Please design the screw cap for the relief valve on top of a transformer's oil gauge. It keeps rain out of the valve and holds the valve's guide down. It comes off by hand when oil is topped up.

Measure down from the top face of the valve's housing. An M42 x 1.5 outside thread runs from there to 13. Under it, from 13 to 18, is a neck 39.6 across with three vent slots, which must stay open. At 18 follows a shoulder 46 across. The guide's flange, 36.5 across, lies flush with the top face.

In a fault the 33 valve disc is driven against the guide: 0.035 N/mm² x 855 mm² = 30 N. The bay leaves 140 of height above the top face. The gauge stands outdoors and unattended for decades. 500 are needed yearly.

The cap has to shade the vents without closing them. It is 13 deep inside, so its rim ends just where the slots begin. At 50 across, the rim reaches about 5 beyond the neck, and rain must slant more than 40° to reach the slots' sills. Drips fall outside the 46 shoulder.

The flat roof lands on the housing and traps the guide's flange. It is 2 thick, ample for 30 N. The thread takes the first 10 of the depth, and the last 3 are undercut to 42.5, so that the cap screws down until the roof touches. The wall there is 3.75.

It is turned from aluminium 6061-T6, which does not rust when the paint is scratched by years of handling. The top edge is rounded to 1.5 for the fingers, and the rim's outer edge is broken by 0.5. The outside is painted and the thread masked, since paint there would make it bind.

The part in OpenSCAD (millimetres):

```openscad
// Gauge cap. z = 0 is its rim, and z points up; the housing's top face lies at z = 13.

$fn = 96;

EDGE = 0.5;
CHAMFER = 1.5;
UNDERCUT = 3;  // where a turned thread ends at a shoulder
THREAD_RELIEF = 0.25;
GAUGE_CAP_D = 50;
GAUGE_CAP_H = 15;
GAUGE_CAP_THREAD = 42;
GAUGE_CAP_T = 2;

// Points of a rounded corner about its centre, from angle a to angle b.
function arc(centre, radius, a, b, steps = $fn / 4) =
    [for (i = [0:steps])
        let (t = a + (b - a) * i / steps)
        centre + radius * [cos(t), sin(t)]];

// Half section of a threaded bore, from the undercut at its floor to its mouth.
function inner_thread(d, floor_z, mouth_z) =
    let (r = d / 2, start = floor_z + sign(mouth_z - floor_z) * UNDERCUT)
    [[r + THREAD_RELIEF, floor_z], [r + THREAD_RELIEF, start], [r, start], [r, mouth_z]];

// A round piece from its half section (r, z).
module turned(points) {
    rotate_extrude()
        polygon(points);
}

r = GAUGE_CAP_D / 2;
roof = GAUGE_CAP_H - GAUGE_CAP_T;

turned(concat(
    [[r - EDGE, 0], [r, EDGE]],
    arc([r - CHAMFER, GAUGE_CAP_H - CHAMFER], CHAMFER, 0, 90),
    [[0, GAUGE_CAP_H], [0, roof]],
    inner_thread(GAUGE_CAP_THREAD, roof, 0)
));
```
